Stops a hand-pushed trolley from tipping off its overhead rail, and must glide when it touches.

- Datum: the trolley's centre, x along the rail, z up from the rail's flat underside, which is 46 mm wide and painted.
- The trolley's wheels run on top of the flange at x = ±30. They carry it in normal running, when the pad must not drag.
- The pad is screwed to a plate whose top is at z = -15, by an M5 thread at x = 50. A second one sits at x = -50.
- Guide rollers of 24 mm diameter stand at (70, -36) and (70, 43).
- A hanger swings through the plate within x = ±15.
- The operator pushes with up to 100 N, 310 mm below the rail.
- Acid damp. 90 a year.

A low push lifts the trolley's leading end until the pad meets the rail. The danger is jamming: the pad's friction must stay below the push.

I make the pad 44 mm across, with a 2 mm chamfer. It then touches at x = 70, 100 mm ahead of the trailing wheel. A 100 N push presses it on with at most 100 x 310 / 100 = 310 N. At a friction of 0.2 it drags with 62 N, so the trolley still moves; it would jam only above 0.32. HDPE in its ultra-high-molecular glide grade stays well below that and ignores acid.

The pad is 14 mm high, which leaves 1 mm to the rail in normal running. A 10 mm counterbore, 7 mm deep, sinks the screw head 2 mm below the gliding face.

Being round, it needs no alignment, and is turned from bar.

The model, in build123d:

```python
"""Keeper pad. The origin is the middle of its foot, which stands on the plate at x = 50 or -50, z = -15 from the trolley's datum."""

from build123d import *

CLEAR = {5: 5.5, 6: 6.6, 8: 9, 10: 11}  # clearance holes by thread
TROLLEY_T = 5
WHEEL_CHAMFER = 2
ROLLER_PLATE_Z = -20
KEEPER_D = 44
KEEPER_GAP = 1
KEEPER_SINK = (10, 7)
KEEPER_H = -ROLLER_PLATE_Z - TROLLEY_T - KEEPER_GAP
ON_Z = (Align.CENTER, Align.CENTER, Align.MIN)

with BuildPart() as pad:
    Cylinder(KEEPER_D / 2, KEEPER_H, align=ON_Z)
    chamfer(pad.edges().sort_by(Axis.Z)[-1], WHEEL_CHAMFER)
    with Locations((0, 0, KEEPER_H)):
        CounterBoreHole(CLEAR[5] / 2, KEEPER_SINK[0] / 2, KEEPER_SINK[1])

result = pad.part
```
